- Outer face of a slide-in power module, 68 x 40.4. Datum: x from centre, y back from the face, z from the underside.
- Fan behind it: axis x -12.2, z 20.2; 40 frame, holes on a 32 square, still hub 24 across. Its outlet edge is chamfered 0.5, and its sides have pockets 3.2 deep that clear the left wall's screws and their collars. Air blows out; a 12 mm finger must not enter.
- Snap-in C14 inlet: opening 19.4 x 26.8 at x 21.8, z 15.6; cord pull 50 N.
- Status light: hole 4.4 at x 14.6, z 35.6.
- Handle: left foot has a side face at x -32.4 and a screw hole at y -4.2, z 19.2; it pulls 50 N forwards. A steel lug 0.8 x 8.4 for the right foot passes at x 8.4, z 19.2.
- Latch plate: comes from above, z 37 to 37.8, left edge x 21.6; must stop after 3.2 to the left.
- Case walls: inner faces x ±33.2. Left holes at (y, z) 16, 6.2; 16, 34.2; 24.5, 34.2. Right hole at 4.5, 33.8; right rib 15.4 x 2.8 at 8, 17.3.
- 200,000 a year.

One sheet has to be guard, inlet mount and handle anchor. It is 0.8 galvanised steel from a progressive die, with flanges folded back along the side walls and drawn M3 collars for the screws.

The guard has four swept spokes 1.6 wide around a 21.4 hub, which hides only the fan's still centre. No gap is as wide as 10.

The left flange runs forward as the handle's ear, so the pull stays in the plane of the sheet. A slit parts the flange below the ear. The ear's half has two screws 8.5 apart, since 50 N acting 15 below them puts 50 x 15 / 8.5 = 88 N up or down on each; with its 25 N share of the pull itself, each carries 92 N.

The latch slot is open at the top and ends at x 18.4, which is the latch's stop. The right flange is slotted for the wall's rib, which shares the cord's pull. The inlet's opening ends 0.1 from the right bend, so its edge is shaved after bending.

The model, in FreeCAD:

```python
"""Front panel."""

import math
import FreeCAD as App
import Part
from FreeCAD import Vector

WIDTH = 68
HEIGHT = 40.4
T, BEND_R = 0.8, 0.8  # all sheet metal
BEND = T + BEND_R
FLOOR, ROOF = 0, 39.6  # outer faces; nothing stands below the floor, which slides in the bay
SKIRT = 0.6  # lower edge of the right wall, and of the panel under the inlet
SIDE = WIDTH / 2
INNER = SIDE - T
FLAT = INNER - BEND  # where the panel's flanges begin to bend
WALL_TOP = 39.2
PLAY = 0.3
RIB_Y, RIB_Z, RIB_L, RIB_W, EMBOSS_H = 8, 17.3, 14, 1.4, 0.7
M3 = 3
COLLAR_H = 1
FRONT_SCREW = (4.5, 33.8)  # y and z, as for all that goes through a side wall
FAN_X = -12.2
FAN_Z = HEIGHT / 2
FAN = 40
FAN_PITCH = 32
FAN_HOLES = [(u * FAN_PITCH / 2, v * FAN_PITCH / 2) for u in (-1, 1) for v in (-1, 1)]
FAN_RIGHT = FAN_X + FAN / 2 + 0.4
FAN_SCREW_HOLE = 4.3
WASHER_D = 8
GUARD_HUB, GUARD_FLATS, SPOKE_CENTRE, SPOKE_R, SPOKE_W = 21.4, 36.8, (-13.3, 14), 25.4, 1.6
PANEL_SCREWS = [(16, FAN_Z - 14), (16, FAN_Z + 14), (24.5, FAN_Z + 14)]  # the upper two keep the ear's flange from turning
PANEL_FLANGES = (28, 12)  # left and right
HANDLE_Z = 19.2
EAR_L = 7
EAR_H = 8.4
EAR_SCREW_Y = -4.2
EAR_HOLE = 2.7
EAR_X = INNER + FAN_X  # outer faces, from the fan's axis
BRACKET_X = FAN_X + EAR_X - T / 2
INLET_X = 21.8
INLET_Z = 15.6
INLET_CUT = (19.4, 26.8)
INLET_R = 2
LED_X = 14.6
LED_Z = 35.6
LED_HOLE = 4.4
LATCH_LEFT = 21.6
SLOT_Z = 36.6
LEAF_ROOT = 49
LATCH_SWING = 3.8  # degrees that the latch turns about the root of its leaf spring, at y 49: 3.2 at the panel
SLOT_END = LATCH_LEFT - (LEAF_ROOT - T / 2) * math.sin(math.radians(LATCH_SWING))

X_AXIS = Vector(1, 0, 0)
Y_AXIS = Vector(0, 1, 0)


def edges_along(shape, axis):
    """The straight edges of a prism that run along an axis."""
    return [e for e in shape.Edges if abs(abs(e.tangentAt(e.FirstParameter).dot(axis)) - 1) < 1e-6]


def disc(x, z, radius):
    """A disc as thick as the panel, in its place."""
    return Part.makeCylinder(radius, T, Vector(x, 0, z), Y_AXIS)


def plate(x, z, width, height):
    """A rectangle as thick as the panel, about its centre."""
    return Part.makeBox(width, T, height, Vector(x - width / 2, 0, z - height / 2))


def flange(side, low, high, depth):
    """A side flange with its bend, from the panel's flat to its depth in y."""
    def point(x, y):
        return Vector(side * x, y, low)

    def bend_middle(radius):
        return point(FLAT + radius * math.sqrt(0.5), BEND - radius * math.sqrt(0.5))

    outer = Part.Arc(point(FLAT, 0), bend_middle(BEND), point(INNER, BEND)).toShape()
    inner = Part.Arc(point(INNER - T, BEND), bend_middle(BEND_R), point(FLAT, T)).toShape()
    profile = Part.Wire([
        Part.makeLine(point(FLAT - 0.05, 0), point(FLAT, 0)),
        outer,
        Part.makeLine(point(INNER, BEND), point(INNER, depth)),
        Part.makeLine(point(INNER, depth), point(INNER - T, depth)),
        Part.makeLine(point(INNER - T, depth), point(INNER - T, BEND)),
        inner,
        Part.makeLine(point(FLAT, T), point(FLAT - 0.05, T)),
        Part.makeLine(point(FLAT - 0.05, T), point(FLAT - 0.05, 0)),
    ])
    return Part.Face(profile).extrude(Vector(0, 0, high - low))


def guard_windows():
    """Four windows between swept spokes, about the fan's axis."""
    centre = Vector(FAN_X, 0, FAN_Z)
    spoke_x, spoke_z = FAN_X + SPOKE_CENTRE[0], FAN_Z + SPOKE_CENTRE[1]
    spoke = (
        disc(spoke_x, spoke_z, SPOKE_R + SPOKE_W / 2)
        .cut(disc(spoke_x, spoke_z, SPOKE_R - SPOKE_W / 2))
        .common(Part.makeBox(FAN / 2, T, FAN / 2, centre))
    )
    windows = (
        disc(FAN_X, FAN_Z, FAN / 2)
        .common(plate(FAN_X, FAN_Z, GUARD_FLATS, GUARD_FLATS))
        .cut(disc(FAN_X, FAN_Z, GUARD_HUB / 2))
    )
    for turn in range(4):
        windows = windows.cut(spoke.rotated(centre, Y_AXIS, 90 * turn))
    for u, v in FAN_HOLES:
        windows = windows.cut(disc(FAN_X + u, FAN_Z + v, WASHER_D / 2 - 0.6))
    fronts = [f for f in windows.removeSplitter().Faces if abs(f.CenterOfMass.y) < 1e-6]
    return [f.makeOffset2D(-0.7).makeOffset2D(0.7).extrude(Vector(0, T, 0)) for f in fronts]


def ear():
    """The ear for the handle's left foot, in line with the left flange."""
    wall = Part.makeBox(T, 2 * EAR_L, EAR_H, Vector(-INNER, -EAR_L, HANDLE_Z - EAR_H / 2))
    wall = wall.makeFillet(1, edges_along(wall, X_AXIS))
    return wall.cut(Part.makeCylinder(EAR_HOLE / 2, T, Vector(-INNER, EAR_SCREW_Y, HANDLE_Z), X_AXIS))


outline = [
    (-FLAT, FLOOR), (FAN_RIGHT, FLOOR), (FAN_RIGHT, SKIRT), (FLAT, SKIRT), (FLAT, SLOT_Z), (SLOT_END, SLOT_Z),
    (SLOT_END, ROOF - T), (FAN_RIGHT, ROOF - T), (FAN_RIGHT, HEIGHT), (-FLAT, HEIGHT),
]
panel = Part.Face(Part.makePolygon([Vector(x, 0, z) for x, z in outline + outline[:1]])).extrude(Vector(0, T, 0))
for z, radius in ((HEIGHT, 1), (FLOOR, 0.5)):
    corners = [e for e in edges_along(panel, Y_AXIS) if abs(e.CenterOfMass.z - z) < 1e-6]
    panel = panel.makeFillet(radius, corners)

for window in guard_windows():
    panel = panel.cut(window)
for u, v in FAN_HOLES:
    panel = panel.cut(disc(FAN_X + u, FAN_Z + v, FAN_SCREW_HOLE / 2))
panel = panel.cut(plate(BRACKET_X, HANDLE_Z, T + 2 * PLAY, EAR_H + 2 * PLAY))  # the right ear comes through here
inlet = plate(INLET_X, INLET_Z, *INLET_CUT)
panel = panel.cut(inlet.makeFillet(INLET_R, edges_along(inlet, Y_AXIS)))
panel = panel.cut(disc(LED_X, LED_Z, LED_HOLE / 2))

for side, low, high, depth in zip((-1, 1), (SKIRT + 2, SKIRT), (WALL_TOP, SLOT_Z), PANEL_FLANGES):  # the right flange and the handle's right foot take the cord's pull
    panel = panel.fuse(flange(side, low, high, depth))

# takes the right wall's rib
slot_r = RIB_W / 2 + EMBOSS_H + PLAY
slot_top = RIB_Z + RIB_L / 2 + EMBOSS_H + PLAY
slot_bottom = RIB_Z - RIB_L / 2 - EMBOSS_H - PLAY
a = Vector(INNER - T, RIB_Y - slot_r, slot_bottom + slot_r)
b = Vector(INNER - T, RIB_Y + slot_r, slot_bottom + slot_r)
c = Vector(INNER - T, RIB_Y + slot_r, slot_top - slot_r)
d = Vector(INNER - T, RIB_Y - slot_r, slot_top - slot_r)
slot = Part.Wire([
    Part.Arc(a, Vector(INNER - T, RIB_Y, slot_bottom), b).toShape(),
    Part.makeLine(b, c),
    Part.Arc(c, Vector(INNER - T, RIB_Y, slot_top), d).toShape(),
    Part.makeLine(d, a),
])
panel = panel.cut(Part.Face(slot).extrude(Vector(T, 0, 0)))

# the left ear is lanced from the guard's window, and stays in line with the flange
lance_y, lance_z = 2 * BEND + 0.8, EAR_H + 2
panel = panel.cut(
    Part.makeBox(10, lance_y, lance_z, Vector(-INNER - 5, -lance_y / 2, HANDLE_Z - lance_z / 2))
)
# a slit below the ear parts the flange, so that each corner has its own bend and is screwed by itself
panel = panel.cut(Part.makeBox(T, PANEL_FLANGES[0], 1, Vector(-INNER, 0, HANDLE_Z - EAR_H / 2 - 1)))
panel = panel.fuse(ear())

for side, screws in ((-1, PANEL_SCREWS), (1, [FRONT_SCREW])):
    inward = Vector(-side, 0, 0)
    for y, z in screws:
        start = Vector(side * INNER, y, z)
        panel = panel.fuse(Part.makeCylinder((M3 + T) / 2, T + COLLAR_H, start, inward))
        panel = panel.cut(Part.makeCylinder(M3 / 2, T + COLLAR_H, start, inward))

result = panel.removeSplitter()
Part.show(result)
```
